This part carries the stator and both shaft bearings of an open, air-cooled drone motor; 1,500 a year. It stands on a flat deck 56 mm wide, held from below by four M5 screws on a 60 mm circle at 45°, and heights from that deck are: 32 x 9 mm bearings at 7 to 16 and 30.5 to 39.5, the upper on a 1.5 mm preload spring; a stator of 76 mm bore from 20 to 38, with coils hanging to 15.5 at radii of 42 to 54 and a round key of 2.9 mm radius centred 39.8 from the axis; and a rotor, whose ring turns above 18, its boss above 41, and a skirt under the boss down to 36 at radii of 19.7 to 21.2. The lower bearing pushes up with 360 N, the stator twists with 18 N m, cooling air must rise to the coils, a cap needs four M3 threads on a 39 mm circle, and a bumper with a 56 mm opening slides past the lowest 10 mm.

The seats must be true to each other, so the base is turned from 6061-T6; wells, vents, keyway and threads are milled, and it is anodised. A 28 mm bore between the bearing seats leaves a step that takes the 360 N. The lower seat is 31.98 mm, a press fit; the upper is 32, so that its bearing can slide on the spring.

The stator sits on a 75.95 mm diameter with a shoulder at 20, and a round groove takes its key. A trough with its floor at 12.5 leaves 3 mm under the coils. Air rises through twelve vents between 4 mm spokes and two of the four in the foot, whose 10 mm spokes hold the M5 threads. The foot has flats 55 mm apart for the bumper, and the rim stops at 17, 1 mm under the rotor.

The part in build123d (millimetres):

```python
"""Motor base."""

import math
from build123d import *

DECK_Z = 66
PITCH = {2: 0.4, 3: 0.5, 4: 0.7, 5: 0.8, 6: 1.0}
LEAD_IN = 0.4
CAP_THREAD = 8
MOTOR_PCD = 60
BEARING_D = 32
BEARING_W = 9
PRESS_SEAT_D = 31.98  # the middle of 32 N7, for the lower bearing
LOWER_BEARING_Z, UPPER_BEARING_Z = 73, 96.5
SPRING_FITTED = 1.5
CAP_PCD = 39
FOOT_R, FOOT_H = 36, 10
FOOT_FLATS = 55  # the bumper's tail slides past them
RIM_R, RIM_HEEL_R, RIM_KNEE, RIM_TOP = 59, 56, 14, 17
TROUGH_R, TROUGH_FLOOR = 56, 12.5
SHOULDER_R, STATOR_SEAT_D, WELL_R, WELL_FLOOR = 39.5, 75.95, 35.8, 13
COLUMN_R, COLUMN_TOP, STEP_BORE = 19, 40.3, 28
BASE_VENTS, BASE_VENT_RS, BASE_SPOKE = 12, (41, 54), 4
FOOT_VENT_RS, FOOT_SPOKE, VENT_CORNER = (23.5, 33.5), 10, 3.2
KEY_R, KEY_DEPTH = 3, 1.2
STATOR_BORE = 76
STATOR_Z = 86
BOTTOM = (Align.CENTER, Align.CENTER, Align.MIN)


def around(pcd, count=4, start=45):
    """Points on a bolt circle."""
    return [(pcd / 2 * math.cos(a), pcd / 2 * math.sin(a)) for a in (math.radians(start + 360 * k / count) for k in range(count))]


def turned(*points):
    """A solid of revolution about z through (radius, height) points."""
    with BuildPart() as part:
        with BuildSketch(Plane.XZ):
            Polygon(*points, align=None)
        revolve(axis=Axis.Z)
    return part.part


def ring(bore, outside, height, edge=0):
    with BuildPart() as part:
        Cylinder(outside / 2, height, align=BOTTOM)
        if edge:
            chamfer(part.edges().filter_by(GeomType.CIRCLE), edge)
        Cylinder(bore / 2, height, align=BOTTOM, mode=Mode.SUBTRACT)
    return part.part


def drill_depth(size, thread):
    """How deep the tap drill goes under a blind thread."""
    return thread + 2 * PITCH[size]


def tapped(size, thread):
    """A blind tapped hole, down from z = 0."""
    core = (size - PITCH[size]) / 2
    return turned((0, 0), (size / 2, 0), (size / 2, -thread), (core, -thread), (core, -drill_depth(size, thread)), (0, -drill_depth(size, thread)))


def vents(radii, count, spoke, corner, start=0):
    """Openings in a ring between straight spokes; the first is centred on start."""
    with BuildSketch() as openings:
        Circle(radii[1])
        Circle(radii[0], mode=Mode.SUBTRACT)
        with PolarLocations(radii[1] / 2 + 5, count, start + 180 / count):
            Rectangle(radii[1], spoke, mode=Mode.SUBTRACT)
        fillet(openings.vertices(), corner)
    return openings.sketch


LOWER_SEAT = LOWER_BEARING_Z + BEARING_W - DECK_Z
UPPER_SEAT = UPPER_BEARING_Z - SPRING_FITTED - DECK_Z
STATOR_SHOULDER = STATOR_Z - DECK_Z
STATOR_SEAT_TOP = STATOR_SHOULDER + 18
KEY_AT = STATOR_BORE / 2 + KEY_R - KEY_DEPTH

bore, tight, seat, c = BEARING_D / 2, PRESS_SEAT_D / 2, STATOR_SEAT_D / 2, LEAD_IN
with BuildPart() as base:
    add(turned((tight + c, 0), (FOOT_R - c, 0), (FOOT_R, c), (FOOT_R, FOOT_H), (RIM_HEEL_R, FOOT_H), (RIM_R, RIM_KNEE), (RIM_R, RIM_TOP),
               (SHOULDER_R, RIM_TOP), (SHOULDER_R, STATOR_SHOULDER), (seat, STATOR_SHOULDER), (seat, STATOR_SEAT_TOP - c), (seat - c, STATOR_SEAT_TOP),
               (COLUMN_R, STATOR_SEAT_TOP), (COLUMN_R, COLUMN_TOP), (bore + c, COLUMN_TOP), (bore, COLUMN_TOP - c), (bore, UPPER_SEAT),
               (STEP_BORE / 2, UPPER_SEAT), (STEP_BORE / 2, LOWER_SEAT), (tight, LOWER_SEAT), (tight, c)))
    for inner, outer, floor in ((COLUMN_R, WELL_R, WELL_FLOOR), (SHOULDER_R, TROUGH_R, TROUGH_FLOOR)):
        with Locations((0, 0, floor)):
            add(ring(2 * inner, 2 * outer, COLUMN_TOP), mode=Mode.SUBTRACT)
    with GridLocations(1, FOOT_FLATS + FOOT_R, 1, 2):
        Box(2 * FOOT_R, FOOT_R, FOOT_H, align=BOTTOM, mode=Mode.SUBTRACT)
    extrude(vents(BASE_VENT_RS, BASE_VENTS, BASE_SPOKE, VENT_CORNER), amount=RIM_TOP, mode=Mode.SUBTRACT)
    extrude(vents(FOOT_VENT_RS, 4, FOOT_SPOKE, VENT_CORNER), amount=RIM_TOP, mode=Mode.SUBTRACT)
    with Locations((KEY_AT, 0, STATOR_SHOULDER)):  # keyway for the stator
        Cylinder(KEY_R, COLUMN_TOP, align=BOTTOM, mode=Mode.SUBTRACT)
    with Locations(around(MOTOR_PCD)):
        Cylinder(5 / 2, WELL_FLOOR, align=BOTTOM, mode=Mode.SUBTRACT)
    with Locations([Plane((x, y, 0), z_dir=(0, 0, -1)) for x, y in around(CAP_PCD, start=0)]):
        add(tapped(3, CAP_THREAD), mode=Mode.SUBTRACT)

result = base.part
```
